Close the top of the fan housing in a robot vacuum and lead air from the dust bin into the impeller. Datum: the fan's axis, z from the floor.

The housing's rim is at z 45. Its spiral room has a radius of 31.5 at the rear and 36 at the front, and runs out at x 16 to 40, y 34; its wall is 1.6 thick. Screw bosses for 2.2 mm screws are at (−25, 25), (−18, −35.5) and (44, 12). The impeller's inlet lip, 29.6 mm across outside, spins at 13,000 rpm and ends at z 46. The upper housing lies at z 49, with a 51 mm hole round the axis. A foam ring, 33 x 39.5 mm, must be carried at z 51 to meet the bin.

With the bin out, a child's finger probe of 5.6 mm must not get in. Suction is 0.01 bar. Yearly need: 50,000.

The rim is at z 45 and the foam ring at z 51, so the cover is a flat plate with a raised seat in the middle, moulded in ABS. The plate is 1.6 mm thick and follows the spiral's outside. The seat comes up through the upper housing's hole, and is hollow underneath so that its walls stay thin.

The neck is 30.6 mm wide at the top and 30.8 mm at its foot, where it surrounds the spinning lip with 0.6 mm to spare all round. It overlaps the lip by 1 mm in height, which limits the air that leaks back from the spiral.

Three bars and two rings, 2 mm deep, guard the inlet. The widest gap, between the outer ring and the neck, is 4.3 mm, so a 5.6 mm probe stays out. The bars are 1.2 mm and the rings 1 mm wide, to leave most of the inlet open.

The part in build123d (millimetres):

```python
"""Volute cover. Its raised seat carries the gasket; the neck overlaps the shroud's lip, and a grille keeps fingers out."""

import math
from build123d import *

THIN = 1.6
RIB = 1.2
SMALL_CLEAR = 2.4
SMALL_BOSS = 4.8
FAN_LID = 45
EYE_D = 30
SCROLL, OUTLET_X, OUTLET_Y = (31.5, 36, 40), 16, 34
FAN_SCREWS = ((-25, 25), (-18, -35.5), (44, 12))
GRILLE_RINGS = (11, 21)  # no gap passes the 5.6 child's finger probe of IEC 61032
BIN_SHELF = 53
GASKET_GAP = 2  # from the seat up to the bin's underside; it squeezes the foam ring, 3 thick, by up to 33%
FAN_SEAT = BIN_SHELF - GASKET_GAP


def outline(*points):
    """A polygon; a third number rounds that corner."""
    with BuildSketch() as sketch:
        with BuildLine():
            Polyline([point[:2] for point in points], close=True)
        make_face()
        for x, y, radius in (point for point in points if len(point) > 2 and point[2]):
            fillet(sketch.vertices().sort_by_distance((x, y, 0))[0], radius)
    return sketch.sketch


def panel(x0, x1, y0, y1, radius=0):
    with BuildSketch() as sketch:
        with Locations(((x0 + x1) / 2, (y0 + y1) / 2)):
            RectangleRounded(abs(x1 - x0), abs(y1 - y0), radius) if radius else Rectangle(abs(x1 - x0), abs(y1 - y0))
    return sketch.sketch


def centred(width, length, radius=0, at=(0, 0)):
    return panel(at[0] - width / 2, at[0] + width / 2, at[1] - length / 2, at[1] + length / 2, radius)


def discs(diameter, *points):
    with BuildSketch() as sketch:
        with Locations(*(points or [(0, 0)])):
            Circle(diameter / 2)
    return sketch.sketch


def merged(sketches):
    with BuildSketch() as sketch:
        add(list(sketches))
    return sketch.sketch


CUT = Mode.SUBTRACT


def prism(sketch, start, end, draft=0, mode=Mode.ADD, on=Plane.XY):
    """Extrudes a sketch from start, where it has its size, to end. A draft narrows it on the way, a negative one widens it."""
    plane, way = on.offset(start), on.z_dir * math.copysign(1, end - start)
    solids = extrude(plane * sketch, abs(end - start), dir=way, mode=Mode.PRIVATE).solids()
    if draft:
        walls = lambda solid: [face for face in solid.faces() if abs(face.normal_at().dot(way)) < 0.5]
        solids = [solid.draft(walls(solid), Plane(plane.origin, z_dir=way), draft) for solid in solids]
    add(solids, mode=mode)


def lathe(*profile, at=((0, 0),), mode=Mode.ADD):
    """Revolves a profile of (radius, z, rounding) about an upright axis at each point."""
    solid = revolve(Plane.XZ * outline(*profile), Axis.Z, mode=Mode.PRIVATE)
    add([Pos(*point) * solid for point in at], mode=mode)


def holes(points, diameter, mouth, end, lead=0.0):
    """Straight holes, with a lead-in chamfer at the mouth."""
    entry = [(diameter / 2 + lead, mouth), (diameter / 2, mouth + math.copysign(lead, end - mouth))] if lead else [(diameter / 2, mouth)]
    lathe((0, mouth), *entry, (diameter / 2, end), (0, end), at=points, mode=CUT)


def scroll(w):
    """The volute's spiral room with its outlet, or its outside with a wall of w."""
    rear, front, side = (radius + w for radius in SCROLL)
    tongue, end = OUTLET_X - w, OUTLET_Y + (0 if w else 1)
    with BuildSketch() as sketch:
        with BuildLine():
            start = (tongue, math.sqrt(rear**2 - tongue**2))
            RadiusArc(start, (0, rear), -rear)
            CenterArc((0, (rear - front) / 2), (rear + front) / 2, 90, 180)
            CenterArc((0, side - front), side, 270, 90)
            Polyline((side, side - front), (side, end), (tongue, end), start)
        make_face()
    return sketch.sketch


top, neck, seat = FAN_LID + THIN, EYE_D / 2 + 0.3, EYE_D / 2 + 6
bars = [Rot(0, 0, angle) * centred(EYE_D + 2, RIB) for angle in (0, 60, 120)]
grille = merged([*bars, *[discs(diameter + 1) - discs(diameter - 1) for diameter in GRILLE_RINGS]])
with BuildPart() as part:
    prism(scroll(THIN) + discs(SMALL_BOSS + 0.4, *FAN_SCREWS) - discs(2 * seat + 1), FAN_LID, top)
    lathe((neck + 0.1, FAN_LID), (neck + 1.3, FAN_LID), (neck + 1.5, FAN_SEAT - THIN), (seat - 1.2, FAN_SEAT - THIN),
          (seat, FAN_LID), (seat + 1.5, FAN_LID), (seat + 1.5, top),
          (seat + 0.2, FAN_SEAT), (neck, FAN_SEAT))
    prism(grille, FAN_SEAT - 2, FAN_SEAT)
    holes(FAN_SCREWS, SMALL_CLEAR, top, FAN_LID)

result = part.part
```
